400,000 a year of these, eight to a toy. Each is an axle across a toy robot's foot, for either a ratchet roller or a light pawl.

Take the foot's middle as datum. Two steel cheeks, 0.5 mm thick, have their outer faces 18.8 mm either side of it, with holes of 2.15 mm. The roller between them has a bore that is narrowest, 2.2 mm, at its middle, so the load lands there: up to 25 N when a child leans on the toy. The roller turns at up to 400 rpm, lightly greased.

The pin is pushed through from outside. Afterwards a plastic shell closes over the foot, with its inner walls 20.2 mm from the middle on both sides. The pin must not fall out in use. Dry rooms.

The load sits at mid-span, so this is a bending case: 25 N × 37 mm / 4 = 231 N mm, and on a 2 mm round 231/0.785 = 295 MPa. Soft wire would be at its limit. Bolt steel 23MnB4, hardened and tempered after heading, has ample reserve, and it is zinc plated against rust.

At 400,000 a year cold heading is the natural process, as the wire loses nothing to chips.

A 3.4 mm head, 0.8 mm high, stops the pin against one cheek. The other end runs 1.1 mm past the far cheek and has a small chamfer to find the hole. No nut or clip is needed. The head ends 19.6 mm from the middle, so the shell lets the pin back out by only 0.6 mm, and its tip still stands 0.5 mm beyond the far cheek.

CAD program (OpenSCAD, mm):

```openscad
// Foot pin.

$fn = 96;

PIN_D = 2;
SOLE_HALF = 18.8;

HEAD_R = 1.7;
HEAD_T = 0.8;
HEAD_FILLET = 0.2;
TIP_CHAMFER = 0.3;

// Points of (radius, place along the axis).
PIN_PROFILE = concat(
    [[0, -SOLE_HALF - HEAD_T]],
    [for (i = [0 : 12])
        let (a = -90 + i * 7.5)
        [HEAD_R - HEAD_FILLET + HEAD_FILLET * cos(a),
         -SOLE_HALF - HEAD_T + HEAD_FILLET + HEAD_FILLET * sin(a)]],
    [
        [HEAD_R, -SOLE_HALF],
        [PIN_D / 2, -SOLE_HALF],
        [PIN_D / 2, SOLE_HALF + 0.8],
        [PIN_D / 2 - TIP_CHAMFER, SOLE_HALF + 0.8 + TIP_CHAMFER],
        [0, SOLE_HALF + 0.8 + TIP_CHAMFER]
    ]
);

module pin() {
    rotate_extrude()
        polygon(PIN_PROFILE);
}

pin();
```
